- Job: the lower plate of a small robot's gearbox. It holds the gears' centres and locates the motor.
- Datum: main shaft x 0, y 0; z 0 at the tops of the three posts that carry the plate; mm.
- Posts, 5.6 across: (−34.5, 16.5), (26, 15.8), (11, −23.4), for 2.2 screws that also hold a cover.
- Motor at (−36.9, 0), front face z 0, can 20 across with flats 15 apart facing ±y. Its pinion, 7.3 across, stays on when the plate is lifted off.
- Fixed gear pins, 2 × 14, at (−23.4, 0) and (−11.7, 6.75), from z 0 up; their gears start at z 2.5 and 5.7, and blind holes in the cover hold their upper ends.
- Main shaft, 2 mm, 210 rpm, needs a bearing here. An equal idler shaft at (20.7, 0) has its bearings elsewhere.
- Pulley hubs on both shafts end at z −1.
- Side load on a pin: about 5 N at a jam.
- 200,000 a year, greased.

Gears of this size need true centres more than strength, so one ABS moulding holds both gear pins, the main shaft and the motor. The two pin bores are formed by pins of the same tool and can't drift apart, as holes drilled one by one could.

The plate is 1.5 mm thick. Bosses raise the bores to the gears' undersides, so the pins sit 2.5 and 5.7 mm deep, in bores of 1.98 mm. The bores are blind: a pin can't drop onto the belts below.

The main shaft runs in a 2.12 mm bore. The idler passes through 2.4 mm, since a third bearing would only fight its other two. Both bosses end 0.3 mm above the pulleys.

Under the plate a socket 1.8 mm deep, with a sloped mouth, finds the motor by its can. The hole above it is 7.7 mm, so the plate lifts off over the pinion. Rings round the posts place the plate, and a low lip places the cover.

CAD program (CadQuery, mm):

```python
"""Gearbox base. The brief's datum lies at (0, 56, 34.5) here: TURRET is the main shaft's place, MOTOR_Z the tops of the posts."""

import math
import cadquery as cq

WALL, DRAFT, LEAD_IN = 1.5, 0.8, 0.45
SCREW_HOLE = 2.5
POST_D = 5.6
MOTOR_D = 20
MOTOR_FLATS = 15
MOTOR_Z = 34.5
PLATE_Z = MOTOR_Z + WALL
MODULE = 0.5
PINION = 12
WHEEL = 42
CENTRES = MODULE * (PINION + WHEEL) / 2
IDLER_CENTRES = 20.7
ZIGZAG = 30
HUB_D = 4.4
SHAFT_D, PRESS_D, RUN_D = 2, 1.98, 2.12  # shafts and pins; bore that grips a gear pin; greased bore in which the main shaft runs
PINION_HOLE = 7.7  # the gearbox lifts off over the motor's pinion
TURRET = (0, 56)
IDLER = (IDLER_CENTRES, TURRET[1])
SECOND = (-CENTRES * math.cos(math.radians(ZIGZAG)), TURRET[1] + CENTRES * math.sin(math.radians(ZIGZAG)))
FIRST = (2 * SECOND[0], TURRET[1])
DRIVE_MOTOR = (FIRST[0] - CENTRES, TURRET[1])
FIRST_Z = 37
SECOND_Z = 40.2
GEARBOX_TOP = 48.5
GEARBOX_CORE, GEARBOX_ROOM = [IDLER, SECOND, (-30.5, TURRET[1]), (0, 48.5)], 11.9
GEARBOX_POSTS = [(-34.5, 72.5), (26, 71.8), (11, 32.6)]
GEAR_PIN = 14


def rounds(places, z0, z1, d0, d1=None):
    """A boss, pin or hole at each place, d0 across at z0 and d1 at z1."""
    spots = cq.Workplane("XY", origin=(0, 0, z0)).pushPoints(places)
    if d1 is None:
        return spots.circle(d0 / 2).extrude(z1 - z0)
    return spots.eachpoint(cq.Solid.makeCone(d0 / 2, d1 / 2, z1 - z0))


def bore(place, mouth, end, d, lead_in=LEAD_IN):
    """A hole with a lead-in at its mouth."""
    neck = mouth + math.copysign(lead_in, end - mouth)
    return (
        cq.Workplane("XZ")
        .polyline([(0, mouth), (d / 2 + lead_in, mouth), (d / 2, neck), (d / 2, end), (0, end)])
        .close()
        .revolve(360, (0, 0, 0), (0, 1, 0))
        .translate((place[0], place[1], 0))
    )


def motor_outline(z, grow=0):
    r, flat = MOTOR_D / 2 + grow, MOTOR_FLATS / 2 + grow
    x = math.sqrt(r**2 - flat**2)
    return (
        cq.Workplane("XY", origin=(DRIVE_MOTOR[0], DRIVE_MOTOR[1], z))
        .moveTo(x, -flat)
        .threePointArc((r, 0), (x, flat))
        .lineTo(-x, flat)
        .threePointArc((-r, 0), (-x, -flat))
        .close()
    )


def motor_taper(z, grow, depth, taper):
    """The motor's outline drawn down from z, narrowing by the taper."""
    end = grow - depth * math.tan(math.radians(taper))
    wires = [motor_outline(z, grow).val(), motor_outline(z - depth, end).val()]
    return cq.Workplane(obj=cq.Solid.makeLoft(wires))


def gearbox_outline(z, grow):
    return (
        cq.Workplane("XY", origin=(0, 0, z))
        .polyline(GEARBOX_CORE)
        .close()
        .offset2D(GEARBOX_ROOM + grow)
    )


def ear(post):
    """An ear of the plate, from a post in towards the main shaft."""
    inward = (TURRET[0] - post[0], TURRET[1] - post[1], 0)
    width = POST_D + 2 * 1.3
    return (
        cq.Workplane(cq.Plane((post[0], post[1], MOTOR_Z), inward, (0, 0, 1)))
        .center(12 / 2, 0)
        .slot2D(12 + width, width)
        .extrude(WALL)
    )


base = gearbox_outline(MOTOR_Z, WALL).extrude(WALL)
for post in GEARBOX_POSTS:
    base = base.union(ear(post))
base = (
    base.union(gearbox_outline(PLATE_Z, -0.1).extrude(0.6, taper=15))
    .cut(gearbox_outline(PLATE_Z, -1.3).extrude(0.6))
    # Rings under the plate locate it on the chassis' posts
    .union(rounds(GEARBOX_POSTS, MOTOR_Z - 1.2, MOTOR_Z, POST_D + 2.4))
    .cut(rounds(GEARBOX_POSTS, MOTOR_Z - 1.2, MOTOR_Z, POST_D + 0.6, POST_D + 0.15))
    # A socket with a lead-in locates the motor by its can
    .union(motor_outline(MOTOR_Z, WALL).extrude(WALL))
    .union(motor_taper(MOTOR_Z, WALL, 1.8, DRAFT))
    .cut(motor_outline(MOTOR_Z, 0.05).extrude(-1.8))
    .cut(motor_taper(MOTOR_Z - 1.2, 0.05, 0.6, -35))
    .union(rounds([FIRST, SECOND], MOTOR_Z - 1.2, MOTOR_Z, HUB_D))
    .union(rounds([TURRET, IDLER], MOTOR_Z - 0.7, FIRST_Z, HUB_D + 0.4))
    .union(rounds([FIRST], PLATE_Z, FIRST_Z, HUB_D))
    .union(rounds([SECOND], PLATE_Z, SECOND_Z, HUB_D + 0.1, HUB_D - 0.1))
    .cut(bore(FIRST, FIRST_Z, GEARBOX_TOP - GEAR_PIN, PRESS_D, 0.3))
    .cut(bore(SECOND, SECOND_Z, GEARBOX_TOP - GEAR_PIN, PRESS_D, 0.3))
    .cut(bore(TURRET, MOTOR_Z - 0.7, FIRST_Z, RUN_D))
    # The idler runs in the chassis and the cover, and only passes here
    .cut(bore(IDLER, MOTOR_Z - 0.7, FIRST_Z, SHAFT_D + 0.4))
    .cut(bore(DRIVE_MOTOR, MOTOR_Z, PLATE_Z, PINION_HOLE))
    .cut(rounds(GEARBOX_POSTS, MOTOR_Z, PLATE_Z, SCREW_HOLE))
)

result = base
```
